- Purpose: locks one end of a soft silicone damper into its hole, so that the damper can't fold and pull out.
- The damper's neck is 6.4 mm outside with a 4 mm bore, and sits in a 6.4 mm hole. Its flange, 9 mm across, lies on the far side of the hole.
- From the flange's end face, the bore runs 3.8 mm deep, then widens to 4.8 mm at a depth of 4.4 mm, where a hollow begins.
- Pull on the damper: up to 46 N in a knock.
- At the upper ends a battery lies 2.4 mm beyond the flange's face.
- Pushed in by thumb after the damper is fitted, and must stay in under vibration.
- Eight to a craft: 96,000 a year.

A folded flange can slip through a 6.4 mm hole, but a hard disc of 7.6 mm can't. That disc is the plug's cap, 1.2 mm thick, which leaves as much again under the battery.

The stem is 4.2 mm in a 4 mm bore, so it fills the neck and holds it open. At 4.4 mm below the cap it swells to a 4.8 mm barb, just where the bore opens into the hollow, and catches there. Below the barb it tapers to 3.4 mm, which starts the plug into the bore by thumb.

A 2 mm hole runs right through. It lets air out of the hollow as the plug goes in, and leaves a stem wall of 1.1 mm, close to the cap's thickness, so the moulding cools evenly.

Nylon is stiff enough for the barb. Two jaws in the mould open sideways to free it.

CAD program (OpenSCAD, mm):

```openscad
// Damper plug.

$fn = 96;

LEAD_IN = 0.3;
DAMPER_BORE = 4;
CAP_D = 7.6;
CAP_T = 1.2;
CAP_HOLE = 2;
CAP_FILLET = 0.5;
STEM_D = 4.2;
STEM_L = 5.5;
BARB_D = 4.8;
BARB_AT = 4.4;  // the barb lies in the damper's hollow

// One fills each neck of a damper; its cap is wider than the neck's hole, so the neck can't pull out.
module damper_plug() {
    rotate_extrude()
        polygon(concat(
            // stem and barb, open along the hole
            [
                [CAP_HOLE / 2, -STEM_L],
                [DAMPER_BORE / 2 - LEAD_IN, -STEM_L],
                [BARB_D / 2, -BARB_AT],
                [STEM_D / 2, LEAD_IN - BARB_AT],
                [STEM_D / 2, 0]
            ],
            // cap, its top edge rounded
            [[CAP_D / 2, 0]],
            [for (i = [0 : 24])
                let (a = 90 * i / 24)
                [CAP_D / 2 - CAP_FILLET + CAP_FILLET * cos(a),
                 CAP_T - CAP_FILLET + CAP_FILLET * sin(a)]],
            [[CAP_HOLE / 2, CAP_T]]
        ));
}

damper_plug();
```
